- Job: front frame of a small vacuum chamber; the door seals on it, and it fixes the chamber to the cabinet's front panel.
- Datum: the chamber's axis on the flange's back face; x right, y up, seen from the front.
- Chamber body, welded behind: 214 × 113 outside, 190 × 89 inside, centred.
- Door: 263 × 241, centred. Its seal runs along 214 × 113 with corners of R25.
- Hinge leaves fill the space behind the door left of x = -115.5.
- Front panel lies against the back, with holes for M5 screws at x = -90, 0, 90 and y = ±84.
- Door switch with an M10 × 1 body at (112, 103).
- Two pot magnets, 16 × 5, each held by an M3 screw, at (45, ±84); they must not touch their keepers.
- Load: 2.4 kN from the door under vacuum.
- Meets oxygen and CF4 plasma. 150 a year.

The face has to be flat and vacuum-tight after welding, so I mill the outline and opening from 6061 plate first. Sealing face, magnet seats and threads are cut once the chamber is welded.

The frame is 245 × 241 and 10 thick. Its left edge stops at x = -113.5, 2 mm clear of the hinge leaves, and still leaves 6.5 mm beyond the seal's centreline. The opening matches the chamber's inside, with corners of R3.5.

All threads go right through, which is simple to tap and can't leak, because every one lies outside the seal. The magnets sit in pockets of 16.4 × 5.2, so their faces stay 0.2 below the sealing face and the door lands on the flange. Under each pocket 4.8 mm remain for the M3 thread. The front edges are chamfered 0.5.

The model, in FreeCAD:

```python
"""Chamber flange. Its back lies on z = 0; the door seals on its face, which is milled after welding."""

import FreeCAD as App
import Part
from FreeCAD import Vector

ROOM_W = 190
ROOM_H = 89
FLANGE_T, FLANGE_SHORT, OPENING_R = 10, 18, 3.5  # the flange stops short of the door's hinge edge
FLANGE_SCREW_X, FLANGE_SCREW_Z = (-90, 0, 90), 84
FLANGE_SCREWS = [(x, s * FLANGE_SCREW_Z) for s in (-1, 1) for x in FLANGE_SCREW_X]
SWITCH_AT, SWITCH_THREAD = (112, 103), 10  # door switch, from the chamber's axis
DOOR_W = 263
DOOR_H = 241
DOOR_R = 2
DOOR_EDGE = 0.5
CATCH_X = 45
CATCHES = [(CATCH_X, s * FLANGE_SCREW_Z) for s in (-1, 1)]
MAGNET_D = 16
MAGNET_T = 5
CATCH_PLAY = 0.4
CATCH_SUNK = 0.2


def rounded_plate(width, height, radius, x=0):
    """Plate of the flange's thickness, centred on (x, 0), with rounded corners."""
    plate = Part.makeBox(width, height, FLANGE_T, Vector(x - width / 2, -height / 2, 0))
    corners = [e for e in plate.Edges if e.BoundBox.ZLength > FLANGE_T / 2]
    return plate.makeFillet(radius, corners)


flange = rounded_plate(DOOR_W - FLANGE_SHORT, DOOR_H, DOOR_R, FLANGE_SHORT / 2)
flange = flange.cut(rounded_plate(ROOM_W, ROOM_H, OPENING_R))
face_edges = [e for e in flange.Edges if e.CenterOfMass.z > FLANGE_T - 0.01]
flange = flange.makeChamfer(DOOR_EDGE, face_edges)

holes = [Part.makeCylinder(2.5, FLANGE_T + 2, Vector(x, y, -1)) for x, y in FLANGE_SCREWS]  # M5
holes.append(Part.makeCylinder(SWITCH_THREAD / 2, FLANGE_T + 2, Vector(*SWITCH_AT, -1)))  # M10 x 1
for x, y in CATCHES:
    holes.append(Part.makeCylinder(1.5, FLANGE_T + 2, Vector(x, y, -1)))  # M3
    pocket_z = FLANGE_T - MAGNET_T - CATCH_SUNK
    holes.append(Part.makeCylinder((MAGNET_D + CATCH_PLAY) / 2, FLANGE_T, Vector(x, y, pocket_z)))
for hole in holes:
    flange = flange.cut(hole)

result = flange
Part.show(result)
```
